- In a two-stage forklift mast, a roller fixed at the outer stage's head holds the inner stage upright. This part gives that roller a surface to run on.
- It joins the outer side of the inner rail's web. The rail is 1,890 mm long; heights are from its foot.
- The roller is 88.4 mm in diameter and 40 mm wide, and starts 1 mm from the web. Its axis travels from 362 to 1,862 mm.
- The running surface lies 17.4 mm ahead of the outer rail's rear flange. The outer rail's web is 44.1 mm from the inner one's.
- Another roller on the same web fills the space up to 74 mm.
- Worst load: 36 kN, with the mast fully raised and the load shifted to one side.
- Greasy, dusty surroundings. Two per mast, 600 a year.

The roller needs a straight ledge standing out from the web, and a plain bar does that with no machining but a bevel for its weld. I saw it from S355 flat, 15.9 × 41.3 mm, and weld it to the rail along its length.

The thickness uses the 17.4 mm available and leaves 1.5 mm to the flange behind. The width covers the roller's full 40 mm and leaves 2.8 mm to the outer web. The load stands about 21 mm from the inner web, so the weld must go right through the bar's root: 36 kN × 21 mm = 0.76 kNm bends it there. With a square edge, a weld can't get through 15.9 mm. So the edge at the web has a 45° bevel of 14 mm, cut from the rear face, which leaves a land of about 2 mm at the running face. The program shows the right rail's bar; the left rail takes the same one, turned end for end. The weld must be dressed flush on both faces, as the roller starts 1 mm from the web and the outer rail's flange passes 1.5 mm behind the bar.

The bar runs from 285 mm to the rail's top at 1,890 mm. That is 77 mm beyond the roller's lowest contact and 28 mm beyond its highest, and well clear of the roller at the foot. Contact pressure reaches about 890 MPa, at which S355 yields locally; an endurance test must show whether the surface settles.

CAD program (CadQuery, mm):

```python
"""Roller track. z is the height above the floor with the forks raised 30 mm, and the rail's foot is then at z = 75; the roller runs on the face at x = 0, and the right rail's web is at y = 0."""

import cadquery as cq

CHANNEL = (120.65, 57.15, 15.875)
INNER_Z = (75, 1965)
TRACK, TRACK_Z = (CHANNEL[2], CHANNEL[1] - CHANNEL[2]), (360, INNER_Z[1])  # the outward flange of the inner rail's J section, as a welded bar
TRACK_BEVEL = 14  # for the weld at the web, cut from the rear face


result = (
    cq.Workplane("XY", origin=(0, 0, TRACK_Z[0]))
    .box(TRACK[0], TRACK[1], TRACK_Z[1] - TRACK_Z[0], centered=False)
    .edges("|Z and >X and <Y")
    .chamfer(TRACK_BEVEL)
)
```
